Stacks of this sheet form the stators of a servo motor family, 100 or 150 mm long. The family uses 1.6 million sheets a year.

- Inside turns a ten-pole magnet rotor, Ø74.8 mm, at up to 3,000 rpm. It needs a 0.6 mm running gap.
- Outside, an aluminium housing with a Ø125.9 mm seat is shrunk on, at least 0.1 mm tight.
- Twelve coils, one to a tooth, are needle-wound in place: 42 turns of 1.12 mm wire, or 60 of 0.95 mm. Each slot holds two coil sides and 0.25 mm lining paper.
- The stacking jig has three 5 mm wide rails that reach in to radius 60.5 mm, at 45°, 225° and 315°, with 0° at the middle of a slot.
- Once the housing is on, three Ø5 mm pins are pressed through reamed holes in its wall into the stack, at the same angles and to the same radius. They hold the stack when heat loosens the housing: at 115 °C the loosest fit leaves a gap of 0.015 mm.
- Peak torque is 72 N m on the long stack.
- The sheets must be bonded to each other without adding steps in the press.

Ten poles at 3,000 rpm make 250 Hz in the iron, so the stack is built from thin electrical steel, 0.5 mm, coated with bonding varnish that is baked after stacking. At 1.6 million sheets a year a progressive die is the obvious tool.

The neighbours set the 126 mm outside and the 76 mm bore. Between them, iron and copper compete. The teeth are 11 mm wide with parallel sides, so the flux density stays even along them. Each tooth's flux splits in two behind it, which needs 5.5 mm of back iron; the narrowest place, behind the slots, has 6.8 mm.

The slot mouth is 3 mm, wide enough for the winding needle and little more, and the tooth tips beside it hold the lining and the slot's closure. The three corners at the back of each slot have 0.5 mm radii; those at the tooth tips are sharp.

The three jig notches sit behind teeth, about 7 mm from the nearest slot, so the back iron is no narrower there. Their uneven spacing gives the sheet one angular position.

The same notches take the housing's pins. A hot housing can lose its grip, so the pins must carry the whole peak torque: 72 N m at a radius of 61.75 mm, the middle of the notch's depth, is 1,170 N, or 390 N on each. The varnish passes it on from the sheets at the pins to the rest of the stack.

CAD program (build123d, mm):

```python
"""Stator lamination."""

import math
from functools import cache
from build123d import *

STATOR_D = 126
PEG_ANGLES = (45, 225, 315)
PEG_D = 5
PEG_DEPTH = 2.5
SLOTS, STATOR_BORE, SHEET = 12, 76, 0.5
TOOTH_W, TOOTH_TIP, TOOTH_ROOT, SLOT_MOUTH, SLOT_LIP, SLOT_R = 11, 41, 54.25, 3, 39.6, 0.5


def polar(radius, angle):
    return radius * math.cos(math.radians(angle)), radius * math.sin(math.radians(angle))


def turned(point, angle):
    return polar(math.hypot(*point), math.degrees(math.atan2(point[1], point[0])) + angle)


def slot_outline():
    """Corners of the slot that lies on +X, from one side of its mouth to the other."""
    side = [(STATOR_BORE / 2 - 1.5, -SLOT_MOUTH / 2), (SLOT_LIP, -SLOT_MOUTH / 2), turned((TOOTH_TIP, TOOTH_W / 2), -180 / SLOTS),
            turned((TOOTH_ROOT, TOOTH_W / 2), -180 / SLOTS)]
    return [*side, (TOOTH_ROOT / math.cos(math.pi / SLOTS), 0), *[(x, -y) for x, y in side[::-1]]]


@cache
def slot_face():
    with BuildSketch() as slot:
        Polygon(*slot_outline(), align=None)
        fillet(slot.vertices().filter_by_position(Axis.X, TOOTH_TIP + 1, STATOR_D), SLOT_R)
    return slot.sketch


with BuildPart() as lamination:
    with BuildSketch():
        Circle(STATOR_D / 2)
        Circle(STATOR_BORE / 2, mode=Mode.SUBTRACT)
        with PolarLocations(0, SLOTS):
            add(slot_face(), mode=Mode.SUBTRACT)
        with Locations([Rot(Z=a) * Pos(X=STATOR_D / 2) for a in PEG_ANGLES]):
            RectangleRounded(2 * PEG_DEPTH, PEG_D, SLOT_R, mode=Mode.SUBTRACT)
    extrude(amount=SHEET)

result = lamination.part
```
